The drone's electronics sit in an open plastic tub, and a flat aluminium plate closes it as a lid. Seal the joint between them against dust and spray (IP54).

The tub's rim measures 128 x 114 mm outside, with 6 mm corners and a wall 2 mm thick. When the plate is screwed down it stands 2 mm above the rim; other parts set that distance. The plate comes off for service and goes back on by hand, so the seal should stay with it and forgive a few millimetres of misplacement. One per craft, 300 a year.

A closed-cell adhesive foam fits: it seals at low pressure, which suits a thin plastic rim, and sticks to the plate so that it lifts off with it. A steel-rule die cuts it cheaply at this number.

The foam is 3 mm thick. In the 2 mm gap it is squeezed by a third, enough to follow small waves in rim and plate.

The frame is 8 mm wide, 134 x 120 mm outside and 118 x 104 mm inside, centred on the 2 mm wall. That leaves 3 mm of foam on each side of the rim, so the plate may go on slightly off its place and the joint still closes. Its corners are 9 mm outside and 2 mm inside.

The model, in CadQuery:

```python
"""Tub gasket."""

import cadquery as cq

TUB = (128, 114)
TUB_WALL = 2
TUB_R = 6
TUB_GASKET_W = 8
TUB_GASKET_T = 3


def gasket_edges():
    """Length, width and corner radius of the gasket's outside and inside."""
    return [(TUB[0] + 2 * grow, TUB[1] + 2 * grow, max(TUB_R + grow, 2)) for grow in ((way * TUB_GASKET_W - TUB_WALL) / 2 for way in (1, -1))]


def rounded_plate(length, width, radius):
    return cq.Workplane("XY").rect(length, width).extrude(TUB_GASKET_T).edges("|Z").fillet(radius)


outside, inside = gasket_edges()
gasket = rounded_plate(*outside).cut(rounded_plate(*inside))

result = gasket
```
